When a robot parks a frying basket to drain, the basket hangs by its front on the fryer's 8 mm thick rail. Design the piece that hangs there. From the middle of the basket's front rim wire, which is 5 mm thick and 170 mm wide, a 4 mm foot wire runs parallel, 22 mm further back and 133 mm lower. The rail's top should come 20 to 30 mm above the rim. A full basket with its grip block weighs nearly 60 N and leans its foot on the fryer's wall, so the rail also feels a sideways pull of about 65 N. The piece is dipped in 180 °C oil all day and washed every night. We need 500 a year.

One bent wire does the whole job. It starts at the foot wire, runs up the basket's front and past the rim, turns over the rail and comes back the same way 78 mm to the side. Welded at foot and rim, it also braces the basket's front, and there is no loose end near the rail.

It is 4 mm stainless 304, which stands oil and washing. Sideways, each leg takes 32 N about 22 mm above the rim: 32 x 22 / 6.3 mm³ gives some 110 MPa. The weld at the rim softens the wire, and fresh from the oil soft 304 yields at about 145 MPa, so it holds with a quarter to spare.

The hook is 14 mm wide between wire centres, so 10 mm clear for the 8 mm rail. The underside of its bend lies 26 mm above the rim's middle, and the loop hangs down 22 mm to stay on when the basket is knocked. All bends have one radius, 6 mm.

The part in CadQuery (millimetres):

```python
"""Basket hook. The origin is the middle of the rim's rear wire, 328 mm behind the front one; y points to the rear, z up."""

from math import asin, atan2, cos, hypot, sin
import cadquery as cq

BASKET_L = 328
BASKET_H = 131
FLOOR_W, FLOOR_REAR, FLOOR_FRONT = 120, 12, 22
RIM_WIRE = 5
FRAME_WIRE = 4
SET_DOWN, WIRE_TOE = 0.15, 0.7  # crossed wires sink into each other as they are tacked; legs end this far past the foot wire's middle, clear of the table
HOOK_W = 78


def bent_wire(points, d, radius):
    path = cq.Wire.makePolygon([cq.Vector(*p) for p in points]).fillet(radius)
    start = cq.Plane(origin=points[0], normal=cq.Vector(*points[1]) - cq.Vector(*points[0]))
    return cq.Workplane(start).circle(d / 2).sweep(path)


def floor_wire():
    x, z = FLOOR_W / 2, -BASKET_H - FRAME_WIRE / 2
    rear, front = -FLOOR_REAR, FLOOR_FRONT - BASKET_L
    return [(0.1, rear, z), (x, rear, z), (x, front, z), (-x, front, z), (-x, rear, z), (-0.1, rear, z)], FRAME_WIRE, 6


def hairpin(side, width):
    """Both legs of a wire from one leg's (y, z) corners."""
    return [(width / 2, y, z) for y, z in side] + [(-width / 2, y, z) for y, z in side[::-1]]


def crossing(a, b):
    """Centre distance of two wires that are welded across each other."""
    return (a + b) / 2 - SET_DOWN


def toe(knee, foot, d, side):
    """The (y, z) end of a leg that runs down from its knee across the foot wire, behind it (1) or before it (-1)."""
    across, down, gap = foot[0] - knee[0], knee[1] - foot[1], crossing(d, FRAME_WIRE)
    lean, length = atan2(across, down) + side * asin(gap / hypot(across, down)), hypot(across, down) + WIRE_TOE
    return knee[0] + length * sin(lean), knee[1] - length * cos(lean)


def hook_wire():
    """Up the basket's front, past the rim, and over into the loop that hangs on the fryer's rail."""
    y, foot = -BASKET_L - crossing(RIM_WIRE, FRAME_WIRE), floor_wire()[0][2][1:]
    side = [toe((y, -10), foot, FRAME_WIRE, -1), (y, -10), (y, 28), (y - 14, 28), (y - 14, 6)]
    return hairpin(side, HOOK_W), FRAME_WIRE, 6


result = bent_wire(*hook_wire())
```
